A training chair lifts its user's legs on a welded carrier. This cross member joins the carrier's plates and takes the push of the lifting drive.

Positions are measured from the chair's middle:
- Two side plates at 170 to 174 mm, left and right.
- Two roller plates at 200.7 to 206.7 mm, left and right. Nothing may stand out past their outer faces.
- A pair of 6 mm levers, 8.15 mm either side of a point 70 mm to the right.
- All six plates have 42.4 mm bores and are welded on.
- Fixed shields stand at 214 mm. Gaps to them must stay under 8 mm.
- The drive pushes the levers with up to 3.7 kN, at up to 79 mm from the axis. Each roller plate passes up to 880 N m through the member to its side plate.
- 200 a year, indoors.

The axle must bend and twist little, and locate six plates on one line. A round tube does both, and the plates can be turned to their angles before welding.

I take 42 × 3 mm tube, which leaves 0.4 mm in the bores. Its section modulus is 3,350 mm³. With the side plates as supports, 3.7 kN acting 102 mm from one and 242 mm from the other bends it with about 265 N m, or 79 MPa. The levers' twist brings that to about 110 MPa. The ends are worse: between roller plate and side plate, 880 N m give 131 MPa of shear, equal to 228 MPa in tension. S355 leaves a factor of 1.5 at that peak.

The tube is sawn 413.4 mm long, flush with the roller plates. Its ends then run 7.3 mm from the shields, too close for a finger. It needs no holes and no machining.

CAD program (FreeCAD, mm):

```python
"""Carrier axle, drawn along z: z = 0 is its right end, 206.7 from the chair's middle."""

import FreeCAD as App
import Part
from FreeCAD import Vector

FRAME_X = 228  # inner faces of the side frames
PIVOT_TUBE_D = 42
PIVOT_TUBE_WALL = 3
TRACK_T = 15
TRACK_SHIM = 5
SLIDE_PAD = (54, 33, 1)
SLIDE_PLAY = 0.3
TRACK_X = FRAME_X - TRACK_SHIM - TRACK_T  # inner faces of the tracks
ROLLER_X = TRACK_X - SLIDE_PLAY - SLIDE_PAD[2]  # outer faces of the roller arms
outside = PIVOT_TUBE_D
inside = PIVOT_TUBE_D - 2 * PIVOT_TUBE_WALL
length = 2 * ROLLER_X

tube = Part.makeCylinder(outside / 2, length)
tube = tube.cut(Part.makeCylinder(inside / 2, length))

result = tube
Part.show(result)
```
